A wearer locks the springs of an arm-support box with a thumb. The lever lies on the side of the box that faces the arm, so nothing may stand out there.

Datum: lock shaft's axis at the floor of the lever's recess; z toward the arm; mm.
- Recess 5.6 deep, 6.1 clear about the axis. Toward the box's rounded end it has a straight wall, 5.5 to one side of the axis, which stops the open lever.
- Shaft end: hexagon 5.94 across flats, z 0.2 to 3.3, with an M3 screw and 7 mm washer, together 2.2 high.
- Spring-loaded 3 mm ball, 11 from the axis and midway between the lever's two positions, stands 0.9 out of the floor and presses with 6 to 12 N. It must hold two positions 13° apart.
- The box's rounded end lies 36 from the axis, measured along the open lever. It is an arc of radius 29 about a point 15 along the lever and 20 aside, on the side of the straight wall; the thumb reaches round it from the side away from the arm.
- Thumb push up to 20 N. Sweat and splashes.
- 1,000 a year, one shape for both hands.

Flush with the arm side leaves 5.6 mm for lever, washer and screw head, so the lever is 3.2 mm thick. It is moulded in PA6-GF30, which brings socket, detent and thumb tab in one shot and doesn't rust.

The bar is 11 mm wide and reaches 47 mm from the axis. 20 N at the thumb bends it to about 15 MPa beside the hexagon socket.

Past the box's end a tab turns 8 mm away from the arm, where the thumb can find it. It starts 38 mm from the axis, 2 mm past the box's end along the bar. The rounded end passes it aslant, so at the nearest point the gap is about 1 mm.

Two 45° dimples, 2.6 mm wide and 13° apart, overlap slightly and so meet in a ridge. The ball snaps over it to one side or the other and can't rest between. At 12 N on the ball the thumb needs about 3 N. The lever is symmetrical, so it fits either hand.

The model, in FreeCAD:

```python
"""Lock lever. x runs along the bar, z toward the arm; z = 0 is the face with the dimples, 0.2 above the recess's floor."""

import math
import FreeCAD as App
import Part
from FreeCAD import Vector

DRAFT = 1.5
LOCK_HEX = 6
LOCK_SWING = 13
LEVER_L, LEVER_HUB, LEVER_T, LEVER_TAB = 47, 5.5, 3.2, 8  # its thumb tab stands beyond the box's rounded end
DETENT_R = 11
DIMPLE_D = 2.6


def sin(angle):
    return math.sin(math.radians(angle))


def cos(angle):
    return math.cos(math.radians(angle))


def tan(angle):
    return math.tan(math.radians(angle))


def polar(radius, angle, z=0):
    return Vector(radius * cos(angle), radius * sin(angle), z)


def lever(a, b, radius, height):
    """Two equal circles on the x axis and the tangents between them, drafted upward from z = 0."""
    top = radius - height * tan(DRAFT)
    section = Part.makePolygon([
        Vector(a, -radius, 0),
        Vector(a, radius, 0),
        Vector(a, top, height),
        Vector(a, -top, height),
        Vector(a, -radius, 0),
    ])
    bar = Part.Face(section).extrude(Vector(b - a, 0, 0))
    ends = []
    for x, turn in ((a, 90), (b, -90)):
        end = Part.makeCone(radius, top, height, Vector(x, 0, 0), Vector(0, 0, 1), 180)
        ends.append(end.rotated(Vector(x, 0, 0), Vector(0, 0, 1), turn))
    return bar.multiFuse(ends).removeSplitter()


def edges_at(shape, z, half_width):
    """The level edges at height z whose ends lie within half_width of the x axis."""
    return [e for e in shape.Edges
            if all(abs(v.Z - z) < 1e-4 and abs(v.Y) < half_width for v in e.Vertexes)]


def hexagon(across_flats, z):
    corners = [polar(across_flats / 2 / cos(30), 60 * i, z) for i in range(6)]
    return Part.makePolygon(corners + corners[:1])


def lever_dimples():
    return [Part.makeCone(DIMPLE_D / 2, 0.3, DIMPLE_D / 2 - 0.3, polar(DETENT_R, side * LOCK_SWING / 2))
            for side in (-1, 1)]  # open and shut


grip = lever(0, LEVER_L - LEVER_HUB, LEVER_HUB, LEVER_T)
grip = grip.makeFillet(1, edges_at(grip, LEVER_T, LEVER_HUB))

tab = lever(LEVER_L - 7.5, LEVER_L - 3, 1.5, LEVER_TAB)  # thumb tab
tab = tab.rotated(Vector(0, 0, 0), Vector(1, 0, 0), 180)
grip = grip.fuse(tab).removeSplitter()
grip = grip.makeFillet(0.8, edges_at(grip, 0, 2) + edges_at(grip, -LEVER_TAB, 2))

socket = Part.makeLoft([hexagon(LOCK_HEX, 0), hexagon(LOCK_HEX + 2 * LEVER_T * tan(0.6), LEVER_T)], True, True)
grip = grip.cut(socket)
for dimple in lever_dimples():
    grip = grip.cut(dimple)

result = grip
Part.show(result)
```
